The performer's fingertip, up to 18 mm thick, sits in this piece and pulls a 1 mm cord that curls one finger of a hand extension. With the fingertip's centre as datum, the cord leaves forwards, on the centre line, and is tied on by hand to suit the wearer; the knot should be 20 to 25 mm ahead. The nearest neighbouring fingertip is 22 mm to the side, and has one of these too. The normal pull is 15 to 20 N, a startled one 40 N, for hours at a time on bare, sweaty skin. The finger must slip out at once, without undoing anything. Eighty a year are required.

Only 22 mm separates two fingers, so the wall has to be thin: 0.5 mm stainless steel 304, which also stands up to sweat. A 20 mm inside diameter clears an 18 mm fingertip and makes the loop 21 mm wide, 1 mm from the next.

The strip is 10 mm wide, to spread the pull on the skin, and both sides are open, so the finger slides out. It is laser-cut flat and bent round a mandrel to a drop shape. Its two 5 mm tails lie 0.2 mm apart, and the cord passes through a 2 mm hole in both, so its knot holds the loop shut without a weld.

Each tail takes half of a 40 N snatch: 20 N on (10 - 2) × 0.5 mm is 5 MPa. Bending is far worse, as the pull draws the loop out of round. With the tails hinged at the knot and the finger bearing on a single line at the back, the moment there is about 0.42 × 40 N × 10.25 mm = 172 N·mm; on 10 × 0.5² / 6 = 0.417 mm³ that is about 410 MPa. A soft fingertip spreads the load and lowers this, but annealed 304 may yield at 205 MPa. The strip must therefore be ordered quarter-hard, with a yield strength of at least 515 MPa; it still takes the neck's bends of 1 mm inside radius. The corners are R1.5, and the piece is tumbled and polished, because skin and cord both bear on its edges.

CAD program (OpenSCAD, mm):

```openscad
// Finger loop. The origin is midway between the ends of the two tails, with x ahead along the cord and z along the finger; the fingertip's centre is at x = -18.7.

$fn = 96;
eps = 0.01;

CORNER = 1.5;  // on outer corners
STRIP = 0.5;
LOOP_W = 10;
LOOP_R = 10;
LOOP_ANGLE = 50;
LOOP_BEND = 1;
LOOP_TAIL = 5;
LOOP_HOLE = 2;
LOOP_GAP = 0.2;

LOOP_FLANK = ((LOOP_R + LOOP_BEND + STRIP) * cos(LOOP_ANGLE) - LOOP_GAP / 2 - STRIP - LOOP_BEND) / sin(LOOP_ANGLE);
LOOP_X = -LOOP_TAIL - LOOP_FLANK * cos(LOOP_ANGLE) - (LOOP_R + LOOP_BEND + STRIP) * sin(LOOP_ANGLE);  // fingertip's centre
NECK_Y = LOOP_GAP / 2 + STRIP + LOOP_BEND;  // centre of a neck's bend

function arc(centre, radius, from, to) =
    let (steps = ceil($fn * abs(to - from) / 360))
    [for (i = [0 : steps])
        let (angle = from + (to - from) * i / steps)
        centre + radius * [cos(angle), sin(angle)]];

// One face of the strip, from tail to tail, at a depth from the face that touches the finger
function face(depth) = concat(
    [[eps, LOOP_GAP / 2 + depth]],
    arc([-LOOP_TAIL, NECK_Y], LOOP_BEND + STRIP - depth, -90, -90 - LOOP_ANGLE),
    arc([LOOP_X, 0], LOOP_R + depth, 90 - LOOP_ANGLE, 270 + LOOP_ANGLE),
    arc([-LOOP_TAIL, -NECK_Y], LOOP_BEND + STRIP - depth, 90 + LOOP_ANGLE, 90),
    [[eps, -LOOP_GAP / 2 - depth]]
);

module strip_profile() {
    inner = face(0);
    outer = face(STRIP);
    polygon(concat(inner, [for (i = [len(outer) - 1 : -1 : 0]) outer[i]]));
}

// The strip seen along y, with rounded tail corners and the hole for the cord
module side_view() {
    length = LOOP_R + STRIP - LOOP_X + 2 * CORNER;
    difference() {
        translate([-length, -LOOP_W / 2])
            offset(r = CORNER) offset(delta = -CORNER)
                square([length, LOOP_W]);
        translate([-LOOP_TAIL / 2, 0])
            circle(d = LOOP_HOLE);
    }
}

intersection() {
    linear_extrude(height = LOOP_W + 2, center = true)
        strip_profile();
    rotate([90, 0, 0])
        linear_extrude(height = 2 * (LOOP_R + STRIP) + 2, center = true)
            side_view();
}
```
